- Keeps mud and knocks off the front of a sprung foot; carries no working load.
- Datum: ankle axis, mid-width; x toward the heel, z up.
- Fixed to the foot's ribs, whose faces lie 20 mm either side of the middle, by M4 screws at (-116.5, -17) and (-27, -6).
- Inside it an air shock rises from a pin at (-98, -12.5), at about 25 to 32 degrees. Its body is 26 mm across and its sleeve 41 mm.
- That pin has a screw head of 11.8 mm at each end, which must be reachable with the cover on.
- The sole's top lies at z = -22.5.
- Behind it, two cheeks with inner faces 24 mm from the middle swing forward by up to 32.5 degrees about the ankle axis. When upright, their front edges lie 12 mm ahead of that axis, with a boss of 16 mm radius round it.
- 150 a year; no budget for a mould.

With no mould and a doubly curved shape, I print the cover in PA12 powder. It stands knocks and needs no supports inside the shell. The wall is 2.4 mm.

The form follows the shock: a rounded nose at x = -147.5 that slopes back as it rises, with a half width of 28 mm at the sole. From 38 mm up it is no more than 24 mm, so that it can pass between the cheeks, and the rear edge is cut back to where they swing.

Four bosses reach inward to the ribs' faces, so the screws clamp solid nylon and don't pull the wall in. Their heads rest on flat seats, 8 mm across. The front bosses are 9 mm across, but the rear ones are 12 mm. There the seat cuts so deep into the wall that only a neck of 0.6 mm would join it to a 9 mm boss, which a knock could break; with 12 mm the neck is 2 mm. An opening with a 7 mm radius round the toe pin lets its 11.8 mm screw head through with 1.1 mm all round. A radius of 6 mm would leave only 0.1 mm, and a powder print can stray by 0.3 mm. The top of the notch below starts at x = -86, behind the opening, so that a strip of 2.7 mm stays under it; a notch right below the opening would leave 0.5 mm. The lower edge ends at z = -22.2, just above the sole, with a notch on each side. A shallow scoop, 0.7 mm deep, marks the flanks and runs across the sloping nose between them; the wall there is 1.7 mm.

The part in build123d (millimetres):

```python
"""Cover."""

import math
from build123d import *

CLEARANCE = {3: 3.4, 4: 4.5, 5: 5.5, 6: 6.6, 8: 8.5}
BUSH_L = 7
CORE_W = 40  # across the foot's ribs
TOE_PIN = (-98, -12.5)
BASE_T = 5
COVER_SCREWS = [(-116.5, -17), (-27, -6)]
COVER_SEAT = 26
COVER_BOSS, COVER_SEAT_D = (9, 12), 8  # front and rear bosses; the rear seats cut into the wall, so the bosses there are wider
COVER_WALL, COVER_NOSE, COVER_HEM = 2.4, 50, -22.2
COVER_ROWS = [(-26, -147, -144.5, 28), (-16, -147.5, -145, 28), (-7, -143.5, -140.2, 28), (0, -135.5, -131.3, 28), (8, -123, -118.3, 27.7),
              (17, -106.5, -101.5, 27), (27, -87.5, -82.3, 25.6), (38, -66.5, -61.3, 24), (48, -47, -41.8, 23), (58, -28, -22.8, 22.5)]
COVER_EDGE = [(-17, -28), (-20, -8), (-24.5, 6), (-34, 17), (-39.5, 28), (-36, 41), (-40, 60)]
COVER_WINDOW = [(-107.5, -14, 3), (*TOE_PIN, 7)]  # the pin's screw head, 11.8 across, passes through
COVER_SCOOP, SCOOP_DEPTH = [(-104, 19), (-87, 2), (-68, 9), (-56, 40), (-104, 40)], 0.7
COVER_NOTCH = [(-90, -24), (-70, -24), (-74, -20), (-86, -20)]  # behind the window, which needs the wall under it


def turn(spot, angle):
    c, s = math.cos(math.radians(angle)), math.sin(math.radians(angle))
    return spot[0] * c - spot[1] * s, spot[0] * s + spot[1] * c


def step(spot, by, angle=0):
    dx, dz = turn(by, angle)
    return spot[0] + dx, spot[1] + dz


def heading(a, b):
    return math.degrees(math.atan2(b[1] - a[1], b[0] - a[0]))


LEFT, RIGHT = SIDES = (-1, 1)
ON_BASE = (Align.CENTER, Align.CENTER, Align.MIN)


def outline(circles):
    """The face inside a string of circles and their tangents."""
    touches = []
    for (*a, ra), (*b, rb) in zip(circles, circles[1:] + circles[:1]):
        outward = heading(a, b) - math.degrees(math.acos((ra - rb) / math.dist(a, b)))
        touches.append((step(a, (ra, 0), outward), step(b, (rb, 0), outward)))
    with BuildSketch() as sketch:
        with BuildLine():
            for k, (start, end) in enumerate(touches):
                Line(start, end)
                TangentArc(end, touches[(k + 1) % len(touches)][0], tangent=Vector(end) - Vector(start))
        make_face()
    return sketch.sketch


def at_y(y):
    """A sketch plane across the leg, on which spots are (x, z)."""
    return Plane.XZ.offset(-y)


def facing(spot, y, way=None):
    """A place at y whose z axis points away from the leg's middle, or along way."""
    return Pos(spot[0], y, spot[1]) * Rot(-math.copysign(90, way or y), 0, 0)


def on_both(spots, y):
    return [facing(spot, side * y) for spot in spots for side in SIDES]


def slab(face, y0, y1):
    """A side outline, drawn out from y0 to y1."""
    return extrude(at_y(y0) * face, abs(y1 - y0), dir=(0, math.copysign(1, y1 - y0), 0), mode=Mode.PRIVATE)


def cover_form(depth):
    """The solid that lies so far under the cover's outside."""
    with BuildPart() as form:
        for z, nose, inner_nose, outer_half in COVER_ROWS:
            tip, half = nose + (inner_nose - nose) * depth / COVER_WALL, outer_half - depth
            with BuildSketch(Plane.XY.offset(z)):
                with BuildLine():
                    arc = EllipticalCenterArc((tip + COVER_NOSE, 0), COVER_NOSE, half, start_angle=90, arc_size=180)
                    tail = tip + 3 * COVER_NOSE
                    Polyline(arc @ 1, (tail, -half), (tail, half), arc @ 0)
                make_face()
        loft()
    return form.part


with BuildPart() as cover:
    add(cover_form(0))
    add(slab(outline([(*corner, 3) for corner in COVER_SCOOP]), -CORE_W, CORE_W) - cover_form(SCOOP_DEPTH), mode=Mode.SUBTRACT)
    add(cover_form(COVER_WALL), mode=Mode.SUBTRACT)
    for spot, d in zip(COVER_SCREWS, COVER_BOSS):
        with Locations(*on_both([spot], CORE_W / 2)):
            Cylinder(d / 2, COVER_SEAT - CORE_W / 2 + 0.5, align=ON_BASE)
    with BuildSketch(at_y(0)):
        Polygon(*COVER_EDGE, (3 * COVER_NOSE, COVER_EDGE[-1][1]), (3 * COVER_NOSE, COVER_EDGE[0][1]), align=None)
        with Locations((0, COVER_HEM)):
            Rectangle(8 * COVER_NOSE, BASE_T, align=(Align.CENTER, Align.MAX))
        Polygon(*COVER_NOTCH, align=None)
        add(outline(COVER_WINDOW))
    extrude(amount=CORE_W, both=True, mode=Mode.SUBTRACT)
    with Locations(*on_both(COVER_SCREWS, COVER_SEAT + BUSH_L)):
        CounterBoreHole(CLEARANCE[4] / 2, COVER_SEAT_D / 2, BUSH_L, COVER_SEAT)

result = cover.part
```
